This post carries a road bicycle's saddle. Datum: top of the seat lug, on the seat tube's axis, which leans back 15.5 degrees.

- The steel seat tube is bored 27.0 mm for 150 mm down, and a slit at its top is drawn shut to grip.
- The middle of the saddle's rails stands 159 mm up along the axis and 21 mm behind it. The rails lie level in an aluminium cradle, 34 mm long, whose round underside has a radius of 35 mm about a cross axis 24 mm above the rails. The rider sets its tilt by 6 degrees each way.
- An M8 bolt from below squeezes post and cradle, and tilts with the cradle. Its washer will be made to suit.

The rider puts 1,000 N on the saddle, 70 mm behind the bolt. The saddle must go down 50 mm. Rain and sweat. We make 2,000 a year.

The load sits 133 mm behind the post where it leaves the lug, so bending decides. A 7075-T6 forging gives strength in post and head together; it is turned, drilled hollow, milled and polished. Left bare, 7075 pits in sweat and can seize in the steel tube, so after polishing it is clear anodised, about 0.01 mm thick, and it is greased when it is fitted.

The post is 26.95 mm in diameter, 26.96 mm with its film, an easy slide until the slit closes. A 22 mm bore leaves 1,068 mm³ of section modulus: 1,000 x 133 / 1,068 = 125 MPa, a quarter of the yield. It stands 83 mm deep in the tube, and the bore leaves 67 mm to lower it.

Without a mark nothing shows the rider how far the post may be raised, and one that stands too shallow can break out of the lug. So a line 0.5 mm wide and 0.1 mm deep is etched into it before anodising, 55 mm above its foot, two diameters up; the saddle can rise 28 mm before the line shows. It runs round the back half only, where the rider's load presses the metal together and opens no crack.

The head is an arm 32 mm wide and 16 mm deep. Its top is a hollow of 35 mm radius, in which the cradle rocks. Its underside curves about the same axis, so the washer stays square at every tilt. The bolt's slot is 8.5 mm wide and 18.7 mm long, enough for 6 degrees each way.

Beside the slot 23.5 mm of width remain. At its end the load gives 1,000 x 79 / 1,003 mm³ = 79 MPa, before the bolt's own squeeze.

CAD program (CadQuery, mm):

```python
"""Seat post. The origin lies on the bottom bracket's axis, 573 mm down the seat tube from the top of the seat lug; y runs up the tube, x forward."""

from math import radians, sin, sqrt, tan
import cadquery as cq

DRAFT = 3
TYRE_R = 336
BRACKET_X = 398
BRACKET_DROP = 68
LEAN = 15.5
POST_D = 26.95  # before anodising
POST_FOOT = 490
POST_TOP = 698
MARK = 55  # from the foot: the least depth in the seat tube
CRADLE = 10.5
CRADLE_AT = (-4, 12)
ROCKER = 35
POST_ARM = 16
TILT = 6
POST_HEAD = 32
SADDLE_X = 186
SADDLE_Z = 956


def outline(work, points):
    """A closed wire from corners (x, y) or (x, y, radius)."""
    corners = []
    for i, (x, y, *radius) in enumerate(points):
        p = cq.Vector(x, y)
        if not radius:
            corners.append([p])
            continue
        r = radius[0]
        a = (cq.Vector(*points[i - 1][:2]) - p).normalized()
        b = (cq.Vector(*points[(i + 1) % len(points)][:2]) - p).normalized()
        half = a.getAngle(b) / 2
        corners.append([p + a * (r / tan(half)), p + (a + b).normalized() * (r / sin(half) - r), p + b * (r / tan(half))])
    work = work.moveTo(corners[-1][-1].x, corners[-1][-1].y)
    for corner in corners:
        work = work.lineTo(corner[0].x, corner[0].y)
        if len(corner) == 3:
            work = work.threePointArc(corner[1], corner[2])
    return work.close()


# between the rails, on the bolt
CLAMP = cq.Location((0, 0, 0), (0, 0, 1), -LEAN) * cq.Location(
    (SADDLE_X + CRADLE_AT[0] - BRACKET_X, SADDLE_Z + CRADLE_AT[1] - (TYRE_R - BRACKET_DROP), 0)
)
POST_FACE = -CRADLE - 0.5
TILT_AT, UNDERSIDE = (0, POST_FACE + ROCKER), ROCKER + POST_ARM  # both faces of the post's arm are curved about this point

# the post, turned and bored
r = POST_D / 2
bore = 22 / 2
post = outline(
    cq.Workplane("XY"),
    [
        (bore, POST_FOOT),
        (r - 1, POST_FOOT),
        (r, POST_FOOT + 1),
        (r, POST_TOP - 13),
        (r + 0.8, POST_TOP - 13 + 0.8 / (16 - r)),
        (r + 0.8, POST_TOP + 2, 4),
        (8, POST_TOP + 14, 6),
        (0, POST_TOP + 15),
        (0, POST_FOOT + 170 + 0.6 * bore),
        (bore, POST_FOOT + 170),
    ],
).revolve(360, (0, 0, 0), (0, 1, 0))

# the forged head narrows both ways from the parting, and its edges are rounded
clamp = cq.Plane(CLAMP)
half_head = (
    outline(
        cq.Workplane(clamp),
        [(-17, -4.5, 2), (-17, -26, 3), (0, -29.5, 40), (18, -28, 10), (32, -39, 3), (34, -10, 3), (17, -5, 10), (0, -10.5, 30)],
    )
    .extrude(POST_HEAD / 2, taper=DRAFT)
    .faces(">Z")
    .edges()
    .fillet(1.5)
)
head = half_head.union(half_head.mirror("XY"))

# the curved faces of the arm
rocker = cq.Workplane(clamp).center(*TILT_AT).circle(ROCKER).extrude(POST_HEAD / 2 + 0.5, both=True)
below = (
    cq.Sketch()
    .push([(-9, -22.5)])
    .rect(52, 45)
    .reset()
    .push([TILT_AT])
    .circle(UNDERSIDE, mode="s")
    .reset()
    .vertices(">XY")
    .fillet(4)
    .reset()
)
underside = cq.Workplane(clamp).placeSketch(below).extrude(POST_HEAD / 2 + 0.5, both=True)

# the bolt tilts in this slot
half = UNDERSIDE * tan(radians(TILT)) + 4
slot_floor = cq.Plane(CLAMP * cq.Location((0, POST_FACE - POST_ARM - 0.5, 0), (1, 0, 0), -90))
slot = (
    cq.Workplane(slot_floor)
    .placeSketch(cq.Sketch().rect(2 * half, 8.5).vertices().fillet(4.24).reset())
    .extrude(POST_ARM + 2.5)
)

# the line for the least depth, etched round the back half, where the load only presses
mark = cq.Workplane("YZ").moveTo(POST_FOOT + MARK, -r).rect(0.5, 0.2).revolve(180, (0, 0, 0), (1, 0, 0))

result = post.union(head).cut(rocker).cut(underside).cut(slot).cut(mark)
```
